Each drive wheel of a farm robot turns on a 15 mm axle in two ball bearings. This part keeps the bearings' inner rings apart.

1. The bearings measure 15 x 32 x 9 mm, and their inner rings are 20.4 mm outside. Measured from the inner face of the arm that holds them, they lie at 0 to 9 and 16.4 to 25.4 mm.
2. The part turns with the axle. A fixed sleeve with a 27 mm bore fills the same gap between the outer rings, and must not be touched.
3. A screw in the axle's end clamps rings and part together with up to 6 kN.
4. It works close to a damp floor and is not serviced.
5. Twenty are needed a year.

The gap between the rings is 16.4 - 9 = 7.4 mm, so that is the length. It should match the fixed sleeve's, or the clamp would load the balls sideways. I turn it from bar, part it off and face it.

The bore is 15.1 mm, which slides over the axle. The outside is 20 mm: inside the ring's 20.4, so it stays off the seals, and 3.5 mm clear of the fixed sleeve all round.

Chamfers of 0.3 mm keep burrs off the ring faces and leave a contact face from 15.7 to 19.4 mm, or 102 mm². At 6 kN that is 59 MPa, which is low for 303 stainless. Stainless also stands the damp without a coating that would alter the length.

The model, in CadQuery:

```python
"""Axle inner spacer."""

import cadquery as cq

ARM_T = 25.4
B6002 = (15, 32, 9, 20.4)
SPACER_PLAY, SPACER_WALL = 0.1, 2.5


def sleeve(outside, bore, length, edge=0.3):
    part = cq.Workplane("XY").circle(outside / 2).circle(bore / 2).extrude(length)
    if edge:
        part = part.edges("%CIRCLE").chamfer(edge)
    return part


bearing = B6002
span = ARM_T

result = sleeve(bearing[0] + 2 * SPACER_WALL, bearing[0] + SPACER_PLAY, span - 2 * bearing[2])
```
